This is the pivot for the gripping cam in a rope lock. The cam has an 8.5 mm bore and swings through 115°. It sits between two fixed ductile iron plates, 18.5 mm apart: a bracket 6 mm thick behind and a wing 5 mm thick in front. Holes in both will be drilled to suit your part. A light spring with a 9.1 mm inside diameter at its tightest also sits round the pivot, next to the bracket.

The squeezed rope pushes the cam sideways with 550 N in use and 1,100 N in the overload test, 8 mm from the bracket's face. The pivot also has to keep the two plates from spreading, and must never work loose outdoors. It won't be serviced. Quantity: 5,000 a year.

Held in the bracket alone, even a well-seated pivot would bend: 1,100 × 8 / 19.7 mm³ = 447 MPa at a 5.85 mm tail, too much for a steel soft enough to peen. So both plates hold it. Taken as a beam between the plates' middles, the journal then sees 1,100 × 11 × 13 / 24 / 56 mm³ = 117 MPa.

The journal is 8.3 mm across, which gives the cam 0.2 mm of play and clears the spring. It is 18.5 mm long, so its shoulders set the distance between the plates.

Each tail is 5.85 mm, for a 6 mm hole, and is peened over to a flat 8.5 mm head. The shoulder takes the blow, so the journal does not swell and bind the cam. Peened ends cannot unscrew as a bolt could.

The shape suits cold forming from C10C wire, with black zinc plating against rust.

The model, in FreeCAD:

```python
"""Cam stud as set, with both tails peened. Before that, each tail stands about 3.4 mm out of its plate.

Z = 0 is the wing's outer face, under the front head. The bracket's inner face is at Z = -23.5.
"""

import FreeCAD as App
import Part
from FreeCAD import Vector

WALL = 5
PLAY = 0.75
HUB_W = 14.5
STUD_HEAD = (8.5, 1.5)
STUD_HOLE = 8.5
STUD_SEAT = 6
PIN_PLAY, SEAT_PLAY = 0.2, 0.15  # of a journal in its bore, and of a tail before it is peened
ROOM = HUB_W + 2 * PLAY
BRACKET_T = 6
STUD_D, STUD_TAIL = STUD_HOLE - PIN_PLAY, STUD_SEAT - SEAT_PLAY
CAM_STUD = [STUD_HEAD, (STUD_TAIL, WALL), (STUD_D, WALL / 2 + ROOM), (STUD_TAIL, BRACKET_T), STUD_HEAD]

journals = []
z = head = CAM_STUD[0][1]
for d, length in CAM_STUD:
    z -= length
    journals.append(Part.makeCylinder(d / 2, length, Vector(0, 0, z)))
pin = journals[0].multiFuse(journals[1:]).removeSplitter()

# the outer rims of both heads
rims = [e for e in pin.Edges if e.CenterOfMass.z > head - 0.01 or e.CenterOfMass.z < z + 0.01]
pin = pin.makeFillet(head / 3, rims)

result = pin
Part.show(result)
```
